This is the floor of a swinging arm in which a fork's slider runs on rods, pulled by a belt. Origin on the column's axis at the arm's underside; x along the arm; millimetres.
- Column below: M3 threads at (±22, ±8); a motor pulley, 16 across, comes up at the origin.
- End blocks: inner faces x -71 and 144; M3 threads at x -74.5 and 152, y 0 and ±25. Their flanges begin at x -78.5 and 157.5.
- Cover: inner sides y ±28.5.
- Slider: y ±25, from z 11.5 up; its belt grip hangs down to z 4, between y -25 and -15.9.
- Belt: lower edge z 5.3, running along y -6.6 and -19.4. Pins with M3 threads: (135, -13), (±13, -1.75). The pin at (-62, -13) moves 5 along x; its thin nut, 5.5 across flats, cannot be held from below. This pin and the one at (135, -13) carry idlers 16 across, from z 4 up.
- Sensor board: M3 at y 20, x -60, 35, 133.
- Cable: 7 at (0, 22).
- Tipping load 1 N m. 200 a year.

The belt runs straight over two of the column's screws, so the floor must be low and the heads sunk. I choose 3.5 mm, which leaves 1.8 mm under the belt, 0.5 mm under the belt grip and the idlers, and room for M3 countersinks.

A flat strip 236 mm long would be limber. Beside the slider there is space for a rib along each edge, 2.4 mm wide and 11 mm high overall. With them the section is about six times as stiff as the floor alone. The ribs stop at the end blocks, which stand on the floor against them.

The adjustable pin gets a slot with 5 mm of travel. Beneath it a pocket 5.7 mm wide and 1.5 mm deep keeps the nut from turning and lets it slide along. Slot and pocket have their middle at x -60, 2 mm forward of the pin's given place. Centred on that place, only 3.5 mm of the travel could be used: the slot would let the pin go back to x -64.5, but its idler meets the rear end block with the pin at -63. From the middle at x -60 the pin goes back to x -62.5, where the idler still turns 0.5 mm clear of the block. Forward of x -59.5 the travel serves only to slip the belt on: there the idler stands in the belt grip's way when the fork is right out. The other pins screw into the floor.

A 17 mm hole passes the pulley. I mill the part from 6061 on both sides and paint it.

The part in FreeCAD (millimetres):

```python
"""Arm base. A ribbed plate; the end blocks stand on it against the ribs."""

import FreeCAD as App
import Part
from FreeCAD import Vector

UP = Vector(0, 0, 1)
DOWN = Vector(0, 0, -1)
SIDES = (1, -1)
M3 = 3
CLEAR = {2: 2.4, 2.5: 2.9, 3: 3.4, 4: 4.5, 5: 5.5}  # clearance holes
PLAY, SPIGOT_PLAY = 0.2, 0.1
DRUM_SCREWS = [(x, y) for x in (-22, 22) for y in (-8, 8)]
ARM_BACK = -80
ARM_FRONT = 159
ARM_HALF = 29.5
ARM_FLANGE = 1.5
ARM_FLOOR = 3.5
ARM_SHEET = 1
ARM_INNER, ARM_SPAN = ARM_HALF - ARM_SHEET - SPIGOT_PLAY, (ARM_BACK + ARM_FLANGE + PLAY, ARM_FRONT - ARM_FLANGE - PLAY)
ARM_ROOM, ARM_RIB_Y, ARM_RIB_H, ARM_PULLEY_HOLE = (-71, 144), 26, 11, 17
ARM_END_SCREWS = [[(x, y) for y in (25, 0, -25)] for x in (-74.5, 152)]
IDLERS, ROLLERS = [(135, -13), (-62, -13)], [(13, -1.75), (-13, -1.75)]
TAKE_UP, THIN_NUT, NUT_POCKET_L = 5, (5.5, 1.5), 12  # the rear idler is pushed along a slot to tension the belt
TAKE_UP_AT = (IDLERS[1][0] + 2, IDLERS[1][1])  # middle of slot and pocket: so far forward, the idler stays clear of the end block
ARM_BOARD_Y = 20
ARM_BOARD_HOLES_X = (-60, 35, 133)
ARM_LEAD_Y = 22
ARM_LEAD_D = 7


def block(x0, x1, y0, y1, z0, z1):
    corner = Vector(min(x0, x1), min(y0, y1), min(z0, z1))
    return Part.makeBox(abs(x1 - x0), abs(y1 - y0), abs(z1 - z0), corner)


def pad(x0, x1, y0, y1, z0, z1, r):
    """A block with round corners."""
    body = block(x0, x1, y0, y1, z0, z1)
    return body.makeFillet(r, [e for e in body.Edges if e.BoundBox.ZLength > 0.1])


def slot(centre, length, d, z0, z1):
    x, y = centre
    h, r = length / 2, d / 2
    a, b = Vector(x - h, y - r, z0), Vector(x + h, y - r, z0)
    c, e = Vector(x + h, y + r, z0), Vector(x - h, y + r, z0)
    outline = Part.Wire([
        Part.LineSegment(a, b).toShape(),
        Part.Arc(b, Vector(x + h + r, y, z0), c).toShape(),
        Part.LineSegment(c, e).toShape(),
        Part.Arc(e, Vector(x - h - r, y, z0), a).toShape(),
    ])
    return Part.Face(outline).extrude(Vector(0, 0, z1 - z0))


def level(points, z):
    return [Vector(x, y, z) for x, y in points]


def pins(points, way, d, length):
    return [Part.makeCylinder(d / 2, length, p, way) for p in points]


def countersink(points, way, size, depth):
    """Holes for ISO 10642 screws."""
    heads = [Part.makeCone(1.12 * size, size / 2, 0.62 * size, p, way) for p in points]
    return pins(points, way, CLEAR[size], depth) + heads


def about(centre, size):
    return centre[0] - size[0] / 2, centre[0] + size[0] / 2, centre[1] - size[1] / 2, centre[1] + size[1] / 2


ARM_BOARD_SEATS = [(x, ARM_BOARD_Y) for x in ARM_BOARD_HOLES_X]

nut_flats, nut_h = THIN_NUT
base = block(*ARM_SPAN, -ARM_INNER, ARM_INNER, 0, ARM_FLOOR)
for s in SIDES:
    base = base.fuse(block(*ARM_ROOM, s * ARM_RIB_Y, s * ARM_INNER, 0, ARM_RIB_H))
base = base.removeSplitter()

cuts = pins(level(sum(ARM_END_SCREWS, []), 0), UP, CLEAR[3], ARM_FLOOR)
cuts += pins([Vector(0, 0, 0)], UP, ARM_PULLEY_HOLE, ARM_FLOOR)
cuts += countersink(level(DRUM_SCREWS, ARM_FLOOR), DOWN, M3, ARM_FLOOR)
cuts += pins(level(IDLERS[:1] + ROLLERS + ARM_BOARD_SEATS, 0), UP, M3, ARM_FLOOR)
cuts.append(slot(TAKE_UP_AT, TAKE_UP, CLEAR[3], 0, ARM_FLOOR))
cuts.append(pad(*about(TAKE_UP_AT, (NUT_POCKET_L, nut_flats + PLAY)), 0, nut_h, 2))  # keeps the nut from turning
cuts += pins([Vector(0, ARM_LEAD_Y, 0)], UP, ARM_LEAD_D, ARM_FLOOR)
for tool in cuts:
    base = base.cut(tool)

result = base.removeSplitter()
Part.show(result)
```
